This is the middle of a sealed servo case, 32.4 x 16.8 mm in plan, between covers that meet it 6.1 and 18.9 mm above the case's base. Measure x from the middle toward the lead. A motor can, 12 mm across with flats at 10 mm, hangs at x -8.23 with its front at 17.5 mm; it has a 4 mm nose, and its 2.9 mm pinion ends at 19.65 mm. Gears need 1.5 mm pins at x -1.1, foot at 15.5 mm, and x -8.2, foot at 20.5 mm. A 12.5 mm wheel turns on the first pin at 18.55 to 19.45 mm. An 11.8 mm wheel turns on the second at 19.85 to 21.25 mm; its gear is hollow underneath, 6.1 mm wide up to 21.15 mm and 3.8 mm wide above that, and rests on its support at 22.9 mm. The output's 4.77 mm spigot turns at x 7.8, from 16 to 19.9 mm, over a 9 mm square sensor whose top is at 15 mm. At stall these supports take up to 75, 37 and 95 N. The sensor's 4.8 mm collar stands in the spigot's bearing up to 15.5 mm, and a 1.6 x 3.5 mm screw at x 1.7, y 3 clamps its underside at 11 mm. A circuit board's top lies at 2.3 mm; it has 1.2 mm slots for pegs at x -3.7, y ±6.35. The lead's rubber seal has a 5.5 x 3.1 mm neck centred at 7.5 mm, and a gasket 0.5 mm wide and 1.25 mm high lies in each seam. Four 1.6 mm screws pass at ±14.5, ±6.7. It lives in water and mud; 100,000 a year.

Every axis has to sit in one piece, so the body is one injection moulding in PA6-GF30, cored from both sides of a 1.2 mm deck.

The second pin stands straight over the motor's pinion. A hood with a 0.8 mm roof bridges the pinion and carries the pin's boss. It is open toward the first pin, so the 12.5 mm wheel can reach the pinion. Pin holes are 0.012 mm tight.

The spigot runs in a 7.4 mm boss with a 4.86 mm bore, tied to the walls by 0.9 mm ribs: 95 N over 4.77 x 3.9 mm is 5 MPa. Above the deck the boss is cut away on the wheel's side, because the wheel passes 2.66 mm from the output axis.

A 4.04 mm seat centres the motor's nose, and a flatted cradle takes its torque. Lips 1 mm high locate both covers. Four legs seat the board, two with pegs. A notch in the end wall takes the lead's seal.

CAD program (FreeCAD, mm):

```python
"""Body."""

from math import radians, sqrt, tan
import FreeCAD as App
import Part
from FreeCAD import Vector

CASE_L = 32.4
CASE_W = 16.8
CORNER_R = 1.0
DRAFT, SHUT_DRAFT = 0.5, 3
LOW_SEAM, TOP_SEAM = 6.1, 18.9
WALL = 1.15
DECK = 1.2
DECK_TOP = 18.3
LAND, REBATE_H = 0.5, 0.5  # each cover seats on its land; the gasket lies inside it, half in the cover and half in the body
LIP_PLAY, LIP_T, LIP_H = 0.05, 0.8, 1.0  # the body's lips locate both covers
LEAD_IN = 0.2
LIP_OUT = WALL + LIP_PLAY
BODY_WALL = LIP_OUT + LIP_T
UNDER_DECK = DECK_TOP - DECK
SCREW_IN = 1.7
SCREW_PITCH = 0.5
CLEAR_D = 1.75
PILOT_D = 1.35
POST_R = 0.9  # a corner post's radius is this plus the wall
SCREW_X, SCREW_Y = CASE_L / 2 - SCREW_IN, CASE_W / 2 - SCREW_IN
SCREWS = [(sx * SCREW_X, sy * SCREW_Y) for sx in (-1, 1) for sy in (-1, 1)]
WHEEL_1 = (0.3, 40, -0.5, 1.3, 0.95)
WHEEL_2 = (0.35, 32, -0.35, 1.15, 1.0)
LAST_CENTRES, PIN_CENTRES = 8.9, 7.1
MOTOR_CENTRES = 7.13  # leaves the acetal wheel of gear 1 room to grow when it is hot
SHAFT_X = CASE_L / 2 - CASE_W / 2
MID_X = SHAFT_X - LAST_CENTRES  # gears 1 and 3 share the middle pin
END_X = MID_X - PIN_CENTRES  # gear 2 runs on the end pin, on a hood over the motor pinion
MOTOR_X = MID_X - MOTOR_CENTRES
PIN_D = 1.5
MID_PIN_L = 15
END_PIN_L = 10
PIN_TOP = 30.5
PIN_CHAMFER = 0.1
PIN_PRESS = 0.012
PIN_BOSS_R = 1.55
END_PLAY, END_GAP = 0.02, 0.18  # under each gear, and over each stack
WHEEL_ROOM = 0.3
G1_Z = 18.55
G1_HUB_R = 1.4
G1_DISH_R = 2.7
DECK_GROOVE = 0.25
HOOD_R, HOOD_ROOM, HOOD_TOP, HOOD_BOSS_R, HOOD_SEAT = 2.8, 19.95, 20.75, 1.65, 22.9
OUT_HUB_Z = 19.9
JOURNAL_D, JOURNAL_PLAY, BEARING_D, BEARING_OPEN = 4.77, 0.09, 7.4, 1.3  # the gear's spigot runs in a ribbed boss that passes through the deck
MOTOR_Z = 17.5
MOTOR_D = 12
MOTOR_FLATS = 10
MOTOR_PLAY = 0.14
CRADLE_H, CRADLE_WALL_X, CRADLE_WALL, CRADLE_RIB_Y = 5, MOTOR_X + 5.3, 1.3, 2
NOSE_D = 4
NOSE_PLAY = 0.04
POT_Z = 15
POT_W = 9
POT_H = 4
POT_PLAY = 0.1
RIB_T, POT_RIB_X, POT_RIB_H = 0.9, 2.6, 2
POT_SCREW_AT = (SHAFT_X - 6.1, 3)
POT_SCREW_L = 3.5
BOARD_T = 0.8
BOARD_Z = 1.5
LEG_X, LEG_Y, LEG_L, LEG_W, BOARD_PLAY = (-3.7, 10.8), 6.35, 2.0, 1.1, 0.1
PEG_D = 1.0
NOTCH_W = 5.2
NOTCH_H = 2.8
SINK_ANGLE = 82
UP = Vector(0, 0, 1)


def lean(height, angle=DRAFT):
    return height * tan(radians(angle))


def line(x1, y1, x2, y2, z):
    return Part.LineSegment(Vector(x1, y1, z), Vector(x2, y2, z)).toShape()


def case_outline(z, inset=0):
    x, y, r = CASE_L / 2 - inset, CASE_W / 2 - inset, CORNER_R - inset
    a, b = x - r, y - r
    return Part.Wire([
        line(-a, -y, a, -y, z),
        Part.makeCircle(r, Vector(a, -b, z), UP, 270, 360),
        line(x, -b, x, b, z),
        Part.makeCircle(r, Vector(a, b, z), UP, 0, 90),
        line(a, y, -a, y, z),
        Part.makeCircle(r, Vector(-a, b, z), UP, 90, 180),
        line(-x, b, -x, -b, z),
        Part.makeCircle(r, Vector(-a, -b, z), UP, 180, 270),
    ])


def seam_outline(z, inset):
    """The line that runs inside the walls at that inset, and passes inside the four screw posts."""
    post, turn, reach = POST_R + inset, SCREW_IN - inset, POST_R + SCREW_IN
    x, y = SCREW_X - reach, SCREW_Y - reach
    edges = [
        line(0, SCREW_Y + turn, x, SCREW_Y + turn, z),
        Part.makeCircle(turn, Vector(x, SCREW_Y, z), UP, 0, 90),
        Part.makeCircle(post, Vector(SCREW_X, SCREW_Y, z), UP, 180, 270),
        Part.makeCircle(turn, Vector(SCREW_X, y, z), UP, 0, 90),
        line(SCREW_X + turn, y, SCREW_X + turn, 0, z),
    ]
    for normal in (Vector(0, 1, 0), Vector(1, 0, 0)):
        edges += [edge.mirror(Vector(0, 0, 0), normal) for edge in reversed(edges)]
    return Part.Face(Part.Wire(edges))


def body_room(z, inset):
    x, y = CASE_L / 2 - inset, CASE_W / 2 - inset
    room = Part.makePlane(2 * x, 2 * y, Vector(-x, -y, z))
    posts = [Part.Face(Part.Wire(Part.makeCircle(POST_R + inset, Vector(sx, sy, z)))) for sx, sy in SCREWS]
    return room.cut(posts).Faces[0]


def tip_radius(gear):
    module, count, shift, addendum, _ = gear
    return module * (count / 2 + shift + addendum)


def can_outline(z, x=0, more=0):
    """The section of the motor's can, larger by more all round."""
    r, flat = MOTOR_D / 2 + more, MOTOR_FLATS / 2 + more
    y = sqrt(r**2 - flat**2)
    return Part.Wire([
        line(x + flat, -y, x + flat, y, z),
        Part.Arc(Vector(x + flat, y, z), Vector(x, r, z), Vector(x - flat, y, z)).toShape(),
        line(x - flat, y, x - flat, -y, z),
        Part.Arc(Vector(x - flat, -y, z), Vector(x, -r, z), Vector(x + flat, -y, z)).toShape(),
    ])


def drafted_bar(x, y, length, width, z):
    """A bar centred on x, y that rises from z to the deck and widens toward it by the draft."""
    sections = []
    for height, more in ((z, 0), (UNDER_DECK, lean(UNDER_DECK - z))):
        a, b = length / 2 + more, width / 2 + more
        corners = [(-a, -b), (a, -b), (a, b), (-a, b), (-a, -b)]
        sections.append(Part.makePolygon([Vector(x + dx, y + dy, height) for dx, dy in corners]))
    return Part.makeLoft(sections, True, True)


def pinion_room():
    """The seat of the motor's nose in the deck, and the room over it in which the pinion turns."""
    seat = (NOSE_D + NOSE_PLAY) / 2
    height = HOOD_ROOM - DECK_TOP
    nose = Part.makeCylinder(seat, DECK_TOP - MOTOR_Z, Vector(MOTOR_X, 0, MOTOR_Z))
    return nose.fuse(Part.makeCone(seat, seat - lean(height, SHUT_DRAFT), height, Vector(MOTOR_X, 0, DECK_TOP)))


foot, rise = LOW_SEAM - LIP_H, TOP_SEAM - LOW_SEAM
mid_foot, end_foot = PIN_TOP - MID_PIN_L, PIN_TOP - END_PIN_L
cradle, ribs, board_top, across = MOTOR_Z - CRADLE_H, POT_Z - POT_RIB_H, BOARD_Z + BOARD_T, CASE_W - 2 * LIP_OUT

body = Part.makeLoft([case_outline(LOW_SEAM), case_outline(TOP_SEAM, lean(rise))], True, True)
for z in (LOW_SEAM, TOP_SEAM - REBATE_H):
    body = body.cut(seam_outline(z, LAND).extrude(Vector(0, 0, REBATE_H)))
lip = seam_outline(foot, LIP_OUT).extrude(Vector(0, 0, rise + 2 * LIP_H)).removeSplitter()
lip = lip.makeChamfer(LEAD_IN, [e for e in lip.Edges if e.BoundBox.ZLength < LEAD_IN])
body = body.fuse(lip).removeSplitter()

# room over the deck; the lip is relieved round the two low wheels
room_h = TOP_SEAM + LIP_H - DECK_TOP
rooms = [body_room(DECK_TOP, BODY_WALL).extrude(Vector(0, 0, room_h))]
for x, wheel in ((MID_X, WHEEL_1), (END_X, WHEEL_2)):
    rooms.append(Part.makeCylinder(tip_radius(wheel) + WHEEL_ROOM, room_h, Vector(x, 0, DECK_TOP)))
body = body.cut(rooms).removeSplitter()
low_room = [body_room(foot, BODY_WALL), body_room(UNDER_DECK, BODY_WALL + lean(UNDER_DECK - foot))]
body = body.cut(Part.makeLoft([face.OuterWire for face in low_room], True, True))

# Under the deck: motor cradle of a cross wall and four ribs, and the boss of the middle pin
bars = [drafted_bar(x, 0, CRADLE_WALL, across, cradle) for x in (CRADLE_WALL_X, MOTOR_X)]
for side in (-1, 1):
    bars.append(drafted_bar(LIP_OUT - CASE_L / 2 + MOTOR_D / 8, side * CRADLE_RIB_Y, MOTOR_D / 4, RIB_T, cradle))
boss_h = UNDER_DECK - mid_foot + DECK
bars.append(Part.makeCylinder(PIN_BOSS_R, boss_h, Vector(MID_X, 0, UNDER_DECK - boss_h)))
body = body.fuse(bars).removeSplitter()
can = [can_outline(cradle, MOTOR_X, MOTOR_PLAY / 2 + lean(CRADLE_H)), can_outline(MOTOR_Z, MOTOR_X, MOTOR_PLAY / 2)]
body = body.cut(Part.makeLoft(can, True, True))

# The output's lower bearing, tied to the walls by ribs; the potentiometer seats on its end, between them
bars = [drafted_bar(SHAFT_X + side * POT_RIB_X, 0, RIB_T, across, ribs) for side in (-1, 1)]
rib_l = CASE_L / 2 - LIP_OUT - CRADLE_WALL_X
bars.append(drafted_bar(CRADLE_WALL_X + rib_l / 2, 0, rib_l, RIB_T, ribs))
bars.append(Part.makeCylinder(BEARING_D / 2, OUT_HUB_Z - END_PLAY - POT_Z, Vector(SHAFT_X, 0, POT_Z)))
body = body.fuse(bars).removeSplitter()
pot_w = POT_W + 2 * POT_PLAY
body = body.cut(Part.makeBox(pot_w, pot_w, POT_RIB_H, Vector(SHAFT_X - pot_w / 2, -pot_w / 2, POT_Z - POT_RIB_H)))
body = body.cut(Part.makeCylinder((JOURNAL_D + JOURNAL_PLAY) / 2, OUT_HUB_Z - POT_Z, Vector(SHAFT_X, 0, POT_Z)))
# over the deck it is open toward gear 1, where the mesh does not push
opening = Vector(SHAFT_X - BEARING_OPEN - BEARING_D / 2, -BEARING_D / 2, DECK_TOP)
body = body.cut(Part.makeBox(BEARING_D / 2, BEARING_D, OUT_HUB_Z - DECK_TOP, opening)).removeSplitter()
post = UNDER_DECK - POT_Z + POT_H - END_GAP
post_foot = Vector(*POT_SCREW_AT, UNDER_DECK - post)
body = body.fuse(Part.makeCone(PIN_BOSS_R - 2 * lean(post), PIN_BOSS_R, post, post_foot)).removeSplitter()
body = body.cut(Part.makeCylinder(PILOT_D / 2, POT_SCREW_L + 2 * SCREW_PITCH, post_foot))

# Legs that seat the board, and its two pegs
legs = [drafted_bar(x, side * LEG_Y, LEG_L, LEG_W, board_top) for x in LEG_X for side in (-1, 1)]
body = body.fuse(legs).removeSplitter()
peg_h = BOARD_T - BOARD_PLAY
pegs = [
    Part.makeCone(PEG_D / 2 - BOARD_PLAY, PEG_D / 2, peg_h, Vector(LEG_X[0], side * LEG_Y, board_top - peg_h))
    for side in (-1, 1)
]
body = body.fuse(pegs).removeSplitter()

# On the deck: hood over the motor pinion, open toward gear 1, thrust pad, and the holes of both pins
body = body.fuse(Part.makeCylinder(HOOD_R, HOOD_TOP - DECK_TOP, Vector(END_X, 0, DECK_TOP))).removeSplitter()
body = body.cut(Part.makeCylinder(tip_radius(WHEEL_1) + WHEEL_ROOM, HOOD_TOP - DECK_TOP, Vector(MID_X, 0, DECK_TOP)))
body = body.cut(Part.makeCylinder(G1_DISH_R, DECK_GROOVE, Vector(MID_X, 0, DECK_TOP - DECK_GROOVE)))  # clears the gates of gear 1
body = body.removeSplitter()
pad = Part.makeCylinder(G1_HUB_R, G1_Z - END_PLAY - UNDER_DECK, Vector(MID_X, 0, UNDER_DECK))
hood_boss = Part.makeCylinder(HOOD_BOSS_R, HOOD_SEAT - HOOD_ROOM, Vector(END_X, 0, HOOD_ROOM))
body = body.fuse([pad, hood_boss]).removeSplitter()
body = body.cut(pinion_room())
sink_r = PIN_D / 2 + PIN_CHAMFER
sink_h = sink_r / tan(radians(SINK_ANGLE / 2))
for x, floor, mouth in ((MID_X, mid_foot, G1_Z - END_PLAY), (END_X, end_foot, HOOD_SEAT)):
    body = body.cut(Part.makeCylinder((PIN_D - PIN_PRESS) / 2, mouth - floor, Vector(x, 0, floor)))
    body = body.cut(Part.makeCone(0, sink_r, sink_h, Vector(x, 0, mouth - sink_h)))

body = body.cut([Part.makeCone(CLEAR_D / 2 + lean(rise), CLEAR_D / 2, rise, Vector(x, y, LOW_SEAM)) for x, y in SCREWS])
# notch for the cable boot
notch = Vector(CASE_L / 2 - 1.5 * BODY_WALL, -NOTCH_W / 2, LOW_SEAM - LIP_H)
body = body.cut(Part.makeBox(3 * BODY_WALL, NOTCH_W, NOTCH_H + LIP_H, notch))

result = body.removeSplitter()
Part.show(result)
```
